The deck of our lift table lies on two rollers at one end. A heavy axle on the far edge can lift that end, so each roller's axle needs something for a hold-down lip to catch on. That makes 800 a year.

Datum is the axle's axis. The axle is an M12 bolt inside a sleeve 17.95 mm in diameter, which ends just proud of the arm's outer face. Your part goes on the bolt outboard of that end. The lip's upper face runs 14.5 mm below the axis. Its free edge is 6 mm outboard of the sleeve's end, and its upright wall is 42 mm outboard; the washer, nut and bolt end need 17 mm of that.

In normal travel the part must not touch the lip. When it does catch, it carries 320 N. The place is dusty and gets no care.

Only a round shoulder is needed, and it may sit at any angle on the bolt, so a piece of tube does the job. I saw it from 25 x 6 mm tube in S235, deburr it by tumbling and zinc plate it.

The 12.5 mm radius leaves 2 mm above the lip, enough to run free, while the deck can rise only a little before it is caught. The tube's 13 mm bore goes over the M12 bolt as it comes, with no machining.

At 20 mm long it covers the lip by 14 mm. With 17 mm for washer, nut and bolt end, it still stays 5 mm off the upright wall. The nut clamps it against the sleeve's end, so it cannot rattle. The 320 N is slight for an M12 bolt at this short overhang.

The part in CadQuery (millimetres):

```python
"""Axle collar."""

import cadquery as cq

AXLE_COLLAR = (25, 6, 20)


def ring(outside, bore, length, start=0):
    return (
        cq.Workplane("XY")
        .workplane(offset=start)
        .circle(outside / 2)
        .circle(bore / 2)
        .extrude(length)
    )


def tube(d, wall, length):
    return ring(d, d - 2 * wall, length, start=-length / 2)


result = tube(*AXLE_COLLAR)
```
